Design the left hand of a small humanoid robot. It pushes and props, carries 0.1 kg at its tip and never grips.

It is fixed to the forearm's servo housing. Datum: the point where the elbow axis, which runs fore and aft, meets the housing's flat front; x is outward, y back, z up the forearm, in mm. The housing is 21 wide and 23 deep, and its end wall is at z = −39. That wall has captive M2 nuts at x, y = (4.5, 17) and (−4.5, 8). A servo lug can take one more M2 screw from behind, at x = 5, z = −34.5; its rear face is y = 25.5.

The tip should lie 85 to 100 below the elbow axis. Above the axis, stay within a 21.4 radius of it, or the hand hits the elbow's fork. The fork's ears are at y = −2.7 and y = 37.

If the elbow servo stalls at 0.63 N m, the tip sees about 7 N sideways. We need 200 a year.

A single flat blade would bend easily when pushed square to its face. I fold an L instead: a blade in front and a side plate outside, so that, as far down as the blade reaches, one of them stands on edge whichever way the hand is pushed. It is 1.5 mm aluminium 5052-H32, laser cut and bent.

The side plate is the longer. It ends at z = −92, where the stalled elbow gives 630 / 92 = 6.8 N. The blade stops at z = −81. Over the last 11 mm the side plate is alone and takes the sideways push flat on: 6.8 × 11 = 75 N mm at the blade's end. Its two struts there are together about 14 mm wide, which gives 75 / (14 × 1.5² / 6) = 14 MPa, far below the sheet's yield of about 190 MPa.

Two screws hold a tab against the housing's end wall. They sit close together, so a second tab, 6 mm wide, reaches round to the servo lug and gives a third fixing, square to the other two.

The side plate's inner face is 0.5 mm off the housing. It runs up to z = 14.5, where its outer corner is √(12.5² + 14.5²) = 19.1 mm from the elbow axis, inside the 21.4 mm allowed.

Windows in both faces take out weight and leave struts between them.

The part in CadQuery (millimetres):

```python
"""Hand left. An open blade in front and a long side plate outside, each with a tab to the forearm. Its origin is where the elbow axis meets the forearm's front."""

import math
import cadquery as cq

THICK = 1.5
M2_CLEAR = 2.2
MID = 10.5  # from the shaft to the middle of the case
LUG_T = 2.5
LUG_HOLES = [(MID + x, y) for x in (-24, 24) for y in (-5, 5)]
FAR_LUG = LUG_HOLES[2:]
HOLDER_L = 57
HOLDER_H = 23
FAR = MID + HOLDER_L / 2
PATTERN_PITCH = 9
PATTERN_Z = -10.5
PATTERN = [(x * PATTERN_PITCH / 2, y * PATTERN_PITCH / 2) for x, y in ((1, 1), (-1, 1), (-1, -1), (1, -1))]
STRAP_TAB_W = 6
HAND_SIDE, HAND_TOP, HAND_TIP, BLADE_TIP = 12.5, 14.5, -92, -81
HAND_SCREWS = [(x, HOLDER_H + PATTERN_Z + y) for x, y in PATTERN[::2]]
HAND_LUG = FAR_LUG[1]


def strip(corners, t):
    """Section of a strip folded square to the left. The corners lie on one face, and the other face is t to their left."""
    a, b, c = [cq.Vector(*p) for p in corners]
    u, v = (b - a).normalized() * t, (c - b).normalized() * t
    inner = b - u + v
    return (
        cq.Sketch()
        .polygon([a, b, c, c - u, inner, a + v, a])
        .vertices(cq.selectors.NearestToPointSelector(b.toTuple()))
        .fillet(2 * t)
        .reset()
        .vertices(cq.selectors.NearestToPointSelector(inner.toTuple()))
        .fillet(t)
        .reset()
    )


def outline(*nodes):
    """A face drawn counter-clockwise through corners (x, y) and round circles (x, y, r)."""
    centres, radii = [cq.Vector(*n[:2]) for n in nodes], [n[2] if len(n) > 2 else 0 for n in nodes]
    rim = lambda k, heading: centres[k] + cq.Vector(math.sin(heading), -math.cos(heading)) * radii[k]
    spans = [centres[k] - centres[k - 1] for k in range(len(nodes))]
    headings = [math.atan2(d.y, d.x) + math.asin((radii[k - 1] - radii[k]) / d.Length) for k, d in enumerate(spans)]
    edges = []
    for k, (come, go) in enumerate(zip(headings, headings[1:] + headings[:1])):
        edges.append(cq.Edge.makeLine(rim(k - 1, come), rim(k, come)))
        if radii[k]:
            turn = (go - come) % math.tau
            edges.append(cq.Edge.makeThreePointArc(rim(k, come), rim(k, come + turn / 2), rim(k, go)))
    return cq.Sketch().face(cq.Wire.assembleEdges(edges))


def window(*corners, radius=1):
    """A polygon with rounded corners."""
    return cq.Sketch().polygon([*corners, corners[0]]).vertices().fillet(radius).reset()


bend, inside = 2 * THICK, -8.5
edge, top = HAND_SIDE - bend, -FAR - bend
tab = [(HOLDER_H - 2.5, -FAR), (0, -FAR), (0, top - 1)]
side = [(edge - 1, 0), (HAND_SIDE, 0), (HAND_SIDE, bend + 1)]
blade = [(edge - 0.5, top), (inside, top), (inside, -53), (edge - 2.5, BLADE_TIP), (edge - 0.5, BLADE_TIP)]
lug_z, lug_x, lug_face = -HAND_LUG[0], HAND_LUG[1], HOLDER_H + LUG_T + THICK
stay = [(HAND_SIDE, lug_face - bend - 1.5), (HAND_SIDE, lug_face), (lug_x - 3, lug_face)]
plate = outline((bend, top - 1.5), (bend, BLADE_TIP), (bend + 2, BLADE_TIP), (20, HAND_TIP + 8, 8), (27, -46, 3), (lug_face - bend - 0.5, -FAR - 1),
                (lug_face - bend - 3.5, -25, 3), (16, HAND_TOP - 3, 3), (bend + 3.5, HAND_TOP - 3, 3), (bend + 0.5, top - 1.5))

outer = cq.Workplane("YZ", origin=(HAND_SIDE, 0, 0))
hand = (
    cq.Workplane("XZ").polyline(blade).close().extrude(-THICK)
    .union(cq.Workplane("YZ", origin=(inside, 0, 0)).placeSketch(strip(tab, THICK)).extrude(edge - 0.5 - inside))
    .union(cq.Workplane("XY", origin=(0, 0, BLADE_TIP)).placeSketch(strip(side, THICK)).extrude(top - 1.5 - BLADE_TIP))
    .union(outer.placeSketch(plate).extrude(-THICK))
    .union(cq.Workplane("XY", origin=(0, 0, lug_z)).placeSketch(strip(stay, THICK)).extrude(STRAP_TAB_W / 2, both=True))
)
hand = hand.cut(cq.Workplane("XZ", origin=(lug_x, lug_face, lug_z)).circle(M2_CLEAR / 2).extrude(THICK))
blade_window = window((5.5, -44.5), (-5.5, -44.5), (-5.5, -52), (1.5, -63.5), (5.5, -63.5))
hand = hand.cut(cq.Workplane("XZ").placeSketch(blade_window).extrude(THICK, both=True))
for opening in (window((8, -44), (8, -66), (25, -44)), window((9, -71), (26, -49), (24.5, -71)), window((9, -75), (24.5, -75), (23, -90))):
    hand = hand.cut(outer.placeSketch(opening).extrude(THICK, both=True))
hand = hand.cut(cq.Workplane("XY", origin=(0, 0, -FAR)).pushPoints(HAND_SCREWS).circle(M2_CLEAR / 2).extrude(-THICK))

result = hand
```
